Fixed box behind a rack console's drawer, for its port switch and supply; 2,000 a year. Datum: centre line x, ears' front y, ears' underside z (mm).

- Rails: inner faces x ±217; M4 at y 635, 669, z 21.8. The drawer's slides on them reach in to x ±204.3, and back to y 627.
- Rear face y 680. Inlet (20 x 27.5, x 177.5) and rocker (13 x 19.2, x 157), z 23, snap behind 1.5 mm. Earth screw M4, x 195.5, z 9.
- Earth studs M4 in the floor: (185, 641) for the mains earth alone, (-150, 578) for the harness's earth core.
- 15-pin sockets: eight from x -172.5, pitch 35, at z 13.85 and 32.45; one at x 107, z 13.85. 25-pin: x 119.5, z 32.45.
- Boards, M3: y 637, x -184, -85, 20, 141; y 591, x -115, -8, 84.
- Supply, M3: 69.9 x 44.5 about (150, 599.5).
- Cover underside z 41.6; M3 at (±195.8, 506) and rear x ±209.2, z 21.8.
- Cable arm pivot M4 (-172, 543); harness x -185, z 17.6.
- Drawer's hood ends y 494.
- 7 W, no fan.

The snap-in inlet and rocker call for a 1.5 mm wall, so the whole case is 1.5 mm DC01 steel. The repeated socket openings suit turret punching; the case is then bent and powder-coated.

Floor and four walls come from one sheet, open at the top so that boards and supply drop in. The front wall stands at y 568, which leaves a bay for the folding cable arms. The side walls run on over that bay to y 497, with lips that carry the cover's front screws in tapped collars. A shelf bent forward from the front wall's top holds the arm's pivot.

The side walls end at y 677, 8 mm behind the centres of the rear M4 clinch standoffs. These want about that much, or the edge bulges as they are pressed in; walls that ended at y 675 would leave only 6 mm. The side walls still clear the rear wall by 1.5 mm.

The rear wall runs out to x ±213.5 and closes most of the gap to the rails. The harness notch is open upward, so the cable is laid in with its plugs on.

Two fields of 48 vents, 4 mm each, open the front wall. Over 0.12 m² in free air, 7 W adds 6 K. In a full rack the units above and below cover lid and floor; the other walls have 0.04 m², and at the same 10 W/m²K the rise is about 17 K. Supply and boards must be chosen for that.

The model, in FreeCAD:

```python
"""Case. Floor and four walls; the coat is masked at studs, threads and toothed washers."""

import FreeCAD as App
import Part
from FreeCAD import Vector
import math

RACK_H = 43.6
MID, BOTTOM, TOP = RACK_H / 2, 1, 42.6
SHEET = 1
M3_CLEAR = 3.4
COLLAR = 1.1
M3_SEAT, M4_SEAT, M4_NUT_SEAT, STUD_D = 4.2, 7.1, 5.4, 4  # holes for clinch standoffs, nuts and studs
BEND_R = 1
PCB = 1.6
RAIL_X = 217
CASE_SCREW_Y = 635
BOND_SCREW_Y = 669
CASE_T, CASE_POST, CASE_Y, CASE_FRONT, COVER_X, REAR = 1.5, 16, (497, 677), 568, 213.5, 680  # the side walls end 8 behind the rear standoffs
CASE_X = RAIL_X - CASE_POST + CASE_T
PANEL_Y = REAR - CASE_T
LIP_X, LIP_END, SEAM, REAR_SCREW_X = 191, 625, 495, 209.2
COVER_SCREWS = [(s * 195.8, SEAM + 11) for s in (-1, 1)]
BOARD_Y = (632, PANEL_Y - 0.4)
BOARD_POST = 5
BOARD_GAP = 17
WING_Y = (586, 618)
BOARD_SCREWS, WING_SCREWS = [(x, BOARD_Y[0] + 5) for x in (-184, -85, 20, 141)], [(x, WING_Y[0] + 5) for x in (-115, -8, 84)]
BOARD_Z = (BOTTOM + BOARD_POST, BOTTOM + BOARD_POST + PCB + BOARD_GAP)
DSUB_H, DSUB_E, DSUB_B = 12.5, (16.3, 25), (39, 47)  # D-sub shells E and B: width, jack screws apart
DSUB_CUT_W, DSUB_CUT_H = (20.5, 42.5), 11.4  # their openings for rear mounting
ROW_Z = [z + PCB + DSUB_H / 2 for z in BOARD_Z]
PORT_X = [-172.5 + 35 * k for k in range(8)]
CONSOLE_X, CHAIN_X = 107, 119.5
PORTS = [(x, ROW_Z[0]) for x in (*PORT_X, CONSOLE_X)] + [(x, ROW_Z[1]) for x in PORT_X]
JACKS = [(x + s * DSUB_E[1] / 2, z) for x, z in PORTS for s in (-1, 1)] + [(CHAIN_X + s * DSUB_B[1] / 2, ROW_Z[1]) for s in (-1, 1)]
INLET, INLET_CUT, ROCKER, ROCKER_CUT, EARTH = (177.5, 23), (27.5, 20), (157, 23), (19.2, 13), (195.5, 9)
SUPPLY = (150, 599.5)
SUPPLY_HOLES = (69.9, 44.5)
SUPPLY_SCREWS = [(SUPPLY[0] + i * SUPPLY_HOLES[0] / 2, SUPPLY[1] + j * SUPPLY_HOLES[1] / 2) for i in (-1, 1) for j in (-1, 1)]
VENT_D, VENT_PITCH, VENT_GRID, CASE_VENT_X = 4, 7, (12, 4), (-50, 145)
CASE_STUDS = [(185, 641), (-150, 578)]
LINK_H = 6.5
LINK_X = -172
LINK_Y = (543, 519)
LINK_POST = 12
WASHER_T = 1
LINK_Z = (TOP - SHEET - LINK_POST - 2 * WASHER_T, BOTTOM + LINK_POST + 2 * WASHER_T)  # the backs of the upper and the lower arm
HARNESS_D = 6
GROMMET_D = 12
GROMMET_X = -185
THROAT = 7
HARNESS_OUT = LINK_H + HARNESS_D / 2 + 0.5  # it leaves the arms clear of their flanges
CASE_GROMMET_Z = LINK_Z[0] - HARNESS_OUT

X, Y, Z = Vector(1, 0, 0), Vector(0, 1, 0), Vector(0, 0, 1)


def slab(xs, ys, zs):
    size = [b - a for a, b in (xs, ys, zs)]
    return Part.makeBox(*size, Vector(xs[0], ys[0], zs[0]))


def about(middle, size):
    return middle - size / 2, middle + size / 2


def holes(places, d, axis, reach=4):
    return [Part.makeCylinder(d / 2, 2 * reach, Vector(*p) - axis * reach, axis) for p in places]


def fold(points, length, t=CASE_T, r=BEND_R):
    """Sheet on the left of a path with one left turn, bent at its corner."""
    start, corner, end = [Vector(*p) for p in points]
    first, second = start - corner, end - corner
    u, v = Vector(first).normalize(), Vector(second).normalize()

    def point(i, j):
        """A point so far from the corner along the first and the second leg."""
        return corner + u * i + v * j

    outer = r + t - (r + t) * math.sqrt(0.5)
    inner = r + t - r * math.sqrt(0.5)
    outline = [
        Part.LineSegment(point(first.Length, 0), point(r + t, 0)),
        Part.Arc(point(r + t, 0), point(outer, outer), point(0, r + t)),
        Part.LineSegment(point(0, r + t), point(0, second.Length)),
        Part.LineSegment(point(0, second.Length), point(t, second.Length)),
        Part.LineSegment(point(t, second.Length), point(t, r + t)),
        Part.Arc(point(t, r + t), point(inner, inner), point(r + t, t)),
        Part.LineSegment(point(r + t, t), point(first.Length, t)),
        Part.LineSegment(point(first.Length, t), point(first.Length, 0)),
    ]
    return Part.Face(Part.Wire([c.toShape() for c in outline])).extrude(length)


def dee(width, height, r):
    """An opening for a D-sub shell in the rear panel, wide side up."""
    top, bottom = width / 2, width / 2 - height / math.tan(math.radians(80))
    corners = [(-bottom, -height / 2), (bottom, -height / 2), (top, height / 2), (-top, height / 2)]
    outline = Part.makePolygon([Vector(u, 0, z) for u, z in corners + corners[:1]])
    opening = Part.Face(outline).extrude(Y * -CASE_T)
    return opening.makeFillet(r, [e for e in opening.Edges if e.BoundBox.YLength > CASE_T / 2])


roof, x, flat = TOP - SHEET, CASE_X, CASE_X - CASE_T - BEND_R
lip = -GROMMET_X - THROAT / 2

sides = [
    fold([(0, CASE_Y[1], BOTTOM), (x, CASE_Y[1], BOTTOM), (x, CASE_Y[1], roof - 4)], Y * -(CASE_Y[1] - CASE_FRONT - 3)),
    fold([(x, LIP_END, BOTTOM + 4), (x, LIP_END, roof), (LIP_X, LIP_END, roof)], Y * -(LIP_END - CASE_Y[0])),
    slab((x - CASE_T, x), (LIP_END + 2, CASE_Y[1]), (MID, roof)),
]
sides += [part.mirror(Vector(0, 0, 0), X) for part in sides]

walls = [
    fold([(-flat, CASE_FRONT, roof - 3), (-flat, CASE_FRONT, BOTTOM), (-flat, CASE_FRONT + 4, BOTTOM)], X * (2 * flat)),
    fold([(-lip, CASE_FRONT + CASE_T, MID), (-lip, CASE_FRONT + CASE_T, roof), (-lip, LINK_Y[0] - 10, roof)], X * (2 * lip)),
    fold([(-flat, CASE_Y[1], BOTTOM), (-flat, REAR, BOTTOM), (-flat, REAR, MID)], X * (2 * flat)),
    slab((-COVER_X, COVER_X), (PANEL_Y, REAR), (BOTTOM + 3, roof)),
]

# Drawn collars, tapped M3
collars = [Part.makeCylinder((3 + CASE_T) / 2, COLLAR, Vector(u, v, roof - CASE_T - COLLAR)) for u, v in COVER_SCREWS]
case = sides[0].multiFuse(sides[1:] + walls + collars).removeSplitter()
cuts = holes([(u, v, roof) for u, v in COVER_SCREWS], 3, Z)

cuts += holes([(s * x, y, MID) for s in (-1, 1) for y in (CASE_SCREW_Y, BOND_SCREW_Y)], M4_SEAT, X)
cuts += holes([(s * REAR_SCREW_X, PANEL_Y, MID) for s in (-1, 1)], M3_CLEAR, Y)
cuts += holes([(u, v, BOTTOM) for u, v in BOARD_SCREWS + WING_SCREWS + SUPPLY_SCREWS], M3_SEAT, Z)
cuts += holes([(u, v, BOTTOM) for u, v in CASE_STUDS], STUD_D, Z)
cuts += holes([(LINK_X, LINK_Y[0], roof)], M4_SEAT, Z)
cuts += holes([(GROMMET_X, CASE_FRONT, CASE_GROMMET_Z)], GROMMET_D, Y)
cuts.append(slab(about(GROMMET_X, THROAT), about(CASE_FRONT, 4), (CASE_GROMMET_Z, roof)))  # the harness is laid in from above

columns, rows = VENT_GRID
for middle in CASE_VENT_X:
    vents = [
        (middle + (i - (columns - 1) / 2) * VENT_PITCH, CASE_FRONT, MID + (j - (rows - 1) / 2) * VENT_PITCH)
        for i in range(columns)
        for j in range(rows)
    ]
    cuts += holes(vents, VENT_D, Y, 2)
for places, width in zip((PORTS, [(CHAIN_X, ROW_Z[1])]), DSUB_CUT_W):
    opening = dee(width, DSUB_CUT_H, 2.5)
    cuts += [opening.translated(Vector(u, REAR, z)) for u, z in places]
for (u, z), (high, wide) in ((INLET, INLET_CUT), (ROCKER, ROCKER_CUT)):
    cuts.append(slab(about(u, wide), (PANEL_Y, REAR), about(z, high)))
cuts += holes([(u, PANEL_Y, z) for u, z in JACKS], 3.2, Y)
cuts += holes([(EARTH[0], PANEL_Y, EARTH[1])], M4_NUT_SEAT, Y)

result = case.cut(cuts)
Part.show(result)
```
